In an air brake valve a hollow valve sleeve, 28 mm outside and 20 mm inside, slides up and down; this part guides it and closes the chamber round it. Heights are from the circlip under the part. The housing's bore is 42 mm up to 1.7 mm and 40 mm above that. A steel washer that takes the sleeve's spring lies on top at 10 mm. The sleeve's end is at 5 mm and comes down to 3 mm. Its 20 mm bore begins 4.5 mm above that end and narrows to 17.6 mm at 25.2 mm, at rest. Three spaces must stay apart: tank air outside the sleeve, delivery air under its end, and exhaust, which leaves down the middle and needs 50 mm². O-rings 28 x 2, 36.5 x 2 and 16.5 x 2 are available. At 8 bar the air and spring press it down with about 0.8 kN, from -40 to +80 °C. Quantity: 40,000 a year.

Three seals on three diameters fit one moulding: a ring that guides the sleeve outside, a floor, and a tube that stands up inside the sleeve. Acetal slides well against metal and moulds cheaply at this number. It also shrinks in the cold, so the guide bore is 28.4 mm for the 28 mm sleeve.

The two outer O-rings lie in open steps at the top, which the mould pulls straight and the washer closes. The inner ring needs a closed groove near the tube's top, 16.5 mm in diameter and 2.7 mm wide. That is an undercut, so it is turned afterwards. It squeezes the ring by 12.5%.

The tube is 21 mm high, which stays clear of the narrowing when the sleeve is down, and its bore of about 13 mm gives some 130 mm² for exhaust. The floor is 2.4 mm thick, 0.6 mm below the sleeve's lowest point. A ring-shaped pocket from below evens out the thick rim. The gate sits on a flat 0.8 mm inside the rim, so its stub can't touch the housing.

The part in CadQuery (millimetres):

```python
"""Lower guide."""

import cadquery as cq

SEAT_D = 28
GUIDE_D = 40
WASHER_DEPTH = 18
WASHER_T = 1
GUIDE_H = 10
CLIP_DEPTH = WASHER_DEPTH + WASHER_T + GUIDE_H
CLIP_BORE = 42
SLEEVE_D = SEAT_D
SLEEVE_BORE = 20
RING_SEAT = 2.7
GUIDE_FLOOR = 2.4
GUIDE_FOOT = 1.5
GUIDE_PLAY = 0.2
SLEEVE_PLAY = 0.4  # the acetal guide shrinks towards its sleeve in the cold
SLEEVE_GLAND, STEM_D, STEM_ROOT, STEM_RING_DEPTH = 31.4, 19.8, 16.5, 11  # the tube seals inside the sleeve
TUBE_RING = CLIP_DEPTH - STEM_RING_DEPTH
TUBE_H = TUBE_RING + 3
GATE_FLAT = 0.8  # depth of the flat in the rim: it keeps the gate's vestige off the housing's bore


def turned(sketch):
    """A solid about Z from a sketch of (radius, height)."""
    return cq.Workplane("XZ").placeSketch(sketch).revolve(360, (0, 0), (0, 1))


def make_upper_guide():  # the ring and the outer part of the floor
    inner, outer, foot = (SLEEVE_D + SLEEVE_PLAY) / 2, (GUIDE_D - GUIDE_PLAY) / 2, (CLIP_BORE - GUIDE_PLAY) / 2
    step, gland = GUIDE_H - RING_SEAT, SLEEVE_GLAND / 2
    groove = step - 2.5
    profile = (
        cq.Sketch()
        .polygon([(11.8, 0), (16, 0), (16.1, groove), (17.9, groove), (18, 0), (foot, 0), (foot, GUIDE_FOOT),
                  (outer, GUIDE_FOOT), (outer - 0.1, step), (18.45, step), (18.45, GUIDE_H), (gland, GUIDE_H), (gland, step),
                  (inner, step), (inner, GUIDE_FLOOR), (11.8, GUIDE_FLOOR), (11.8, 0)])
        .vertices(cq.selectors.BoxSelector((16, groove - 0.1, -1), (18, groove + 0.1, 1)))
        .fillet(0.6)
        .reset()
    )
    gate = (  # flat for the gate
        cq.Workplane("XY")
        .box(2 * GATE_FLAT, GUIDE_D, GUIDE_FOOT, centered=(True, True, False))
        .translate((-foot, 0, 0))
    )
    return turned(profile).cut(gate)


def lower_guide_moulding():
    root = STEM_D / 2 + 0.05
    profile = (  # floor of the balance room, and the exhaust tube
        cq.Sketch()
        .polygon([(6.7, 0), (13, 0), (13, GUIDE_FLOOR), (root, GUIDE_FLOOR), (9.75, TUBE_H - 0.8),
                  (9.3, TUBE_H), (6.5, TUBE_H), (6.7, 0)])
        .vertices(cq.selectors.NearestToPointSelector((6.7, 0, 0)))
        .fillet(1)
        .reset()
        .vertices(cq.selectors.NearestToPointSelector((root, GUIDE_FLOOR, 0)))
        .fillet(0.8)
        .reset()
    )
    return make_upper_guide().union(turned(profile))


ring_seat = (
    cq.Workplane("XY", origin=(0, 0, TUBE_RING - RING_SEAT / 2))
    .circle(SLEEVE_BORE / 2)
    .circle(STEM_ROOT / 2)
    .extrude(RING_SEAT)
)

result = lower_guide_moulding().cut(ring_seat)
```
